Body of a drone's tilting twin-camera head. Datum: tilt axis at mid-width; x port, y aft, z up, in mm.

- Wide camera: 22 g, barrel 13 at x 0, z -3; M1.6 screws at (6.5, -14.7), (-8.6, 7.1).
- Telephoto: 7 g, barrel 11.4 at x 3, z 11.3; screws at (-4.9, 14.2), (11, 7.6). All ears seat at y 2.3.
- Rear cover: from y 12.5; M1.6 screws at (±13.8, 14.6), (13.8, -14.6).
- Lens frame with filter: seats at y -15.7, turns 18° about z 1. Two hooks, 1.6 wide, 14.1 and 13.2 out, grip behind a wall up to 1.2 thick.
- Tilt motor's rotor: 17.5 x 5, inner face x 17.5.
- Starboard: 3.98 pin reaching in to x -17; fixed 2 mm stop pin 7.5 from the axis, at y -7.5, z -0.4 when the head is at tilt 0, reaching in to x -19.2; 3 x 3 magnet, face at (-22, 6.7, -1.8).

Carriers begin at x ±22.4. Sweep under 27 radius. Tilt 135° down, 100° up; 0.015 N·m. 100,000 a year.

Two cameras, a motor and a bearing pin must hold their places to each other in a light box. Die-cast A380 with 1.1 mm walls does that; it is painted afterwards.

The box is open at the back, so both modules go in from behind onto cast posts. Holes for their screws and the cover's are drilled and tapped.

Round collars, 22 mm across, reach out to x ±22, and two slides in the die form them. The port collar takes the motor's rotor. The starboard one has a ring-shaped groove in which the stop pin runs, with two ribs as end stops. At 7.5 mm the motor presses on them with only 2 N. Inside the groove a boss is drilled 4 mm for the bearing pin.

The front wall has a slot and a catch for each hook. As the hooks sit at unequal distances, the frame goes on one way only. The starboard slot reaches down to z 2.7, because the hook's tip enters at z 2.9; a slot that ended at z 3 would overlap it by 0.1 mm. Both slots are 1.6 mm deep. At 1.2 mm the back of the wide lens's hollow would leave a skin, up to 0.3 mm thick, across a corner of the port slot, and the hook would meet it.

The wide lens stands in a hollow 2.2 mm deep. This gives it no shade, as its front glass lies only 0.3 mm behind the front face.

The part in CadQuery (millimetres):

```python
"""Camera housing."""

import math
import cadquery as cq

WALL = 1.1
DRAFT = 0.7
HEAD_UP = 3
GIMBAL_BELL = (17.5, 5)
HEAD_X = 17.7
HEAD_Z = (-18.8, 18.6)
HEAD_WALL_Y = -15.7
HEAD_SPLIT = 12.5
COLLAR_R = 11
COLLAR_X = 22
FACE = [(17.5, 18.4, 4), (-17.5, 18.4, 4), (-17.5, -5.6, 1.5), (-10.5, -13.6, 1.5), (17.5, -13.6, 4)]
WIDE_WINDOW = [(12.6, 6.1, 1), (-10, 6.1, 1), (-14, -5.2, 1), (-9.4, -11, 1), (12.6, -11, 1)]
HOOD, HOOD_DEPTH = [(7.6, 2.6, 1), (-7.2, 2.6, 1), (-7.6, -4.4, 1), (-6.6, -8.2, 1), (7.6, -8.2, 1)], 2.2  # floor of the hollow behind the wide window
WIDE_LENS, TELE_LENS = (0, -3, 13), (3, 11.3, 11.4)  # x, z, barrel
FRAME_AXIS_Z, FRAME_TURN = 1, 18
HOOK_STEM = (-4, -2.2)
HOOK_TIP = 2.3
HOOK_X = [(14.1, 15.7), (13.2, 14.8)]  # unequal, so that it goes on one way only
HEAD_SCREWS = [(13.8, 14.6), (-13.8, 14.6), (13.8, -14.6)]
WIDE_EARS = [(6.5, -14.7), (-8.6, 7.1)]
TELE_EARS = [(-4.9, 14.2), (11, 7.6)]
EAR_SEAT = 18
IDLER_D = 4
TILT_RANGE = (-135, 100)
TILT_PIN = (2, 8, 7.5)
TILT_MAGNET = (3, 6.9, -18)
MAGNET_L = 3
MAGNET_PLAY = 0.05
TOP = cq.Plane.named("XY")
SIDE = cq.Plane.named("YZ")  # sketches in y and z, extruded along x
FRONT = cq.Plane.named("XZ")  # sketches in x and z, extruded toward the nose


def tan(degrees):
    return math.tan(math.radians(degrees))


def polar(r, degrees):
    return r * math.cos(math.radians(degrees)), r * math.sin(math.radians(degrees))


def swung(u, v, degrees):
    c, s = polar(1, degrees)
    return u * c - v * s, u * s + v * c


def outline(points, at=TOP, z=0.0, arcs=False):
    """A closed wire through (u, v) or (u, v, soft); each corner is eased over that length."""
    spots = [at.toWorldCoords((p[0], p[1], z)) for p in points]
    bends = []
    for k, here in enumerate(spots):
        before, after = spots[k - 1] - here, spots[(k + 1) % len(spots)] - here
        ease = min(points[k][2] if len(points[k]) > 2 else 0, 0.48 * before.Length, 0.48 * after.Length)
        bends.append((here + before.normalized() * ease, here, here + after.normalized() * ease, ease))
    edges = []
    for (start, here, end, ease), following in zip(bends, bends[1:] + bends[:1]):
        if ease:
            edges.append(cq.Edge.makeTangentArc(start, here - start, end) if arcs else cq.Edge.makeBezier([start, here, end]))
        edges.append(cq.Edge.makeLine(end, following[0]))
    return cq.Wire.assembleEdges(edges)


def inset(points, by):
    """The polygon with every side moved inward."""
    ring = points[1:] + points[:1]
    way = math.copysign(1, sum(a[0] * b[1] - b[0] * a[1] for a, b in zip(points, ring)))
    normals = [cq.Vector(a[1] - b[1], b[0] - a[0]).normalized() * way for a, b in zip(points, ring)]
    moves = [(normals[k - 1] + n) * (by / (1 + normals[k - 1].dot(n))) for k, n in enumerate(normals)]
    return [(p[0] + m.x, p[1] + m.y, *(max(s - 0.7 * by, 0.3) for s in p[2:])) for p, m in zip(points, moves)]


def rect(u0, u1, v0, v1, *corner):
    return [(u0, v0, *corner), (u1, v0, *corner), (u1, v1, *corner), (u0, v1, *corner)]


def stack(levels, at=TOP):
    """A solid through polygons, each given with its height."""
    return cq.Solid.makeLoft([outline(points, at, z) for z, points in levels], True)


def prism(points, z0, z1, draft=0.0, at=TOP):
    """The polygon at z0 drawn to z1, growing smaller by the draft."""
    foot = outline(points, at, z0, arcs=True)
    if not draft:
        return cq.Solid.extrudeLinear(foot, [], at.zDir * (z1 - z0))
    return cq.Solid.makeLoft([foot, outline(inset(points, abs(z1 - z0) * tan(draft)), at, z1, arcs=True)], True)


def slab(x0, x1, y0, y1, z0, z1, draft=0.0, r=0.0, at=TOP):
    return prism(rect(x0, x1, y0, y1, *([r] if r else [])), z0, z1, draft, at)


def peg(u, v, d, z0, z1, draft=0.0, at=TOP):
    """A round pin, boss or hole, d across at z0."""
    foot, way = at.toWorldCoords((u, v, z0)), at.zDir * math.copysign(1, z1 - z0)
    high = abs(z1 - z0)
    if draft:
        return cq.Solid.makeCone(d / 2, d / 2 - high * tan(draft), high, foot, way)
    return cq.Solid.makeCylinder(d / 2, high, foot, way)


def pair(solid):
    """The solid and its twin on the other side."""
    return [solid, solid.mirror("YZ")]


def group(*solids):
    return cq.Workplane("XY").newObject(solids)


def head_section(grow):
    x, (low, high) = HEAD_X + grow, HEAD_Z
    return [(x, high + grow, 4), (-x, high + grow, 4), (-x, -13.8, 1.5), (-14, low - grow, 1.5), (x, low - grow, 4)]


def head_skin(wall=0.0):
    levels = [(HEAD_WALL_Y + wall, FACE), (-7 + wall / 3, head_section(-0.1)), (HEAD_SPLIT + wall, head_section(0.13))]
    return stack([(-y, inset(points, wall)) for y, points in levels], FRONT)


def hood(back=0.0):
    """The hollow behind the wide window, or its back in the housing."""
    mouth = inset(WIDE_WINDOW, 0.9 - back / 2)
    return stack([(-HEAD_WALL_Y + 0.1, mouth), (-HEAD_WALL_Y - back - 0.05, mouth), (-HEAD_WALL_Y - back - HOOD_DEPTH, inset(HOOD, -back / 2))], FRONT)


def hooks(shape):
    """The shape for each hook's span, half a turn apart about the axis of the lens frame's bayonet."""
    return [shape(*span).moved(cq.Location((0, 0, FRAME_AXIS_Z), (0, 1, 0), turn)) for turn, span in zip((0, 180), HOOK_X)]


def hook_entry(inner, outer):
    heel, stop = HOOK_STEM
    entry = [swung(x, heel - 0.25, -FRAME_TURN) for x in (inner - 0.25, outer + 0.25)]
    end = max(stop, swung(inner, HOOK_TIP, -FRAME_TURN)[1]) + 0.2  # clears the seated stem, and the tip as it enters
    return through_head_wall([*entry, (outer + 0.25, heel - 0.25), (outer + 0.25, end), (inner - 0.4, end)])


def hook_catch(inner, outer):
    """The hook's ridge drops into it."""
    return through_head_wall(rect(inner - 0.25, outer + 0.25, HOOK_TIP - 1.4, HOOK_TIP + 0.1))


def through_head_wall(plan):
    return prism(plan, 0.1 - HEAD_WALL_Y, -HEAD_WALL_Y - WALL - 0.5, at=FRONT)  # also through the hollow's back, which crosses the port slot


(wx, wz, wd), (tx, tz, td) = WIDE_LENS, TELE_LENS
camera_magnet = polar(TILT_MAGNET[1], TILT_MAGNET[2] + HEAD_UP)  # y, z, between the two stop ribs

# What stands inside the shell
bosses = [
    slab(
        min(x, 1.5 * x) - 1.9 * (x > 0), max(x, 1.5 * x) + 1.9 * (x < 0),
        min(z, 1.5 * z) - 1.9 * (z > 0), max(z, 1.5 * z) + 1.9 * (z < 0),
        -15, 16, -DRAFT, 1.8, FRONT,
    )
    for x, z in HEAD_SCREWS
]
pads = pair(prism([(16.05, -16), (16.35, 14), (20, 14), (20, -16)], -9.6, 9.6))
posts = [
    slab(x - 1.8, x + 1.8, z - (6 if z < -12 else 1.8), z + (6 if z > 12 else 1.8), -HEAD_WALL_Y - EAR_SEAT, 16, -1, 1.7, FRONT)
    for x, z in WIDE_EARS + TELE_EARS
]
cavity = head_skin(WALL).cut(*bosses, *posts, *pads, hood(WALL + 0.1))

# Ring groove for the tilt pin, with its stop ribs and the magnet's boss left standing
ribs = [
    slab(3, 10.5, *sorted(side * (TILT_PIN[0] / 2 + v) for v in (-0.02, 1.8)), -17.5, 0.1 - COLLAR_X, DRAFT, at=SIDE)
    .moved(cq.Location((0, 0, 0), (1, 0, 0), 180 + HEAD_UP + end))
    for end, side in zip(TILT_RANGE, (-1, 1))
]
groove = (
    cq.Workplane("XY")
    .polyline([(-17.7, 4), (-17.7, 9.4), (-23, 9.6), (-23, 3.8)])
    .close()
    .revolve(360, (0, 0), (1, 0))
    .cut(group(*ribs, peg(*camera_magnet, 6.4, 0.1 - COLLAR_X, MAGNET_L + 2 - COLLAR_X, -1, SIDE)))
)

# Screw holes
head_holes = cq.Workplane("XZ", origin=(0, HEAD_SPLIT, 0)).pushPoints(HEAD_SCREWS).circle(0.8).extrude(5)
ear_holes = cq.Workplane("XZ", origin=(0, HEAD_WALL_Y + EAR_SEAT, 0)).pushPoints(WIDE_EARS + TELE_EARS).circle(0.8).extrude(5)

result = (
    cq.Workplane(obj=head_skin())
    .union(group(*pair(peg(0, 0, 2 * COLLAR_R, COLLAR_X, 17, -DRAFT, SIDE))))
    .cut(cavity)
    .cut(peg(0, 0, GIMBAL_BELL[0] + 0.06, COLLAR_X + 0.5 - GIMBAL_BELL[1], 23, -DRAFT, SIDE))
    .cut(groove)
    .cut(group(peg(wx, wz, wd + 0.1, 10, 17, at=FRONT), hood(), peg(tx, tz, td + 0.1, 13, 17, at=FRONT)))
    .cut(group(*hooks(hook_entry), *hooks(hook_catch)))
    .cut(peg(0, 0, IDLER_D, -15, -23, at=SIDE))
    .cut(head_holes)
    .cut(ear_holes)
    .cut(peg(*camera_magnet, TILT_MAGNET[0] + MAGNET_PLAY, MAGNET_L - COLLAR_X, -COLLAR_X, at=SIDE))
)
```
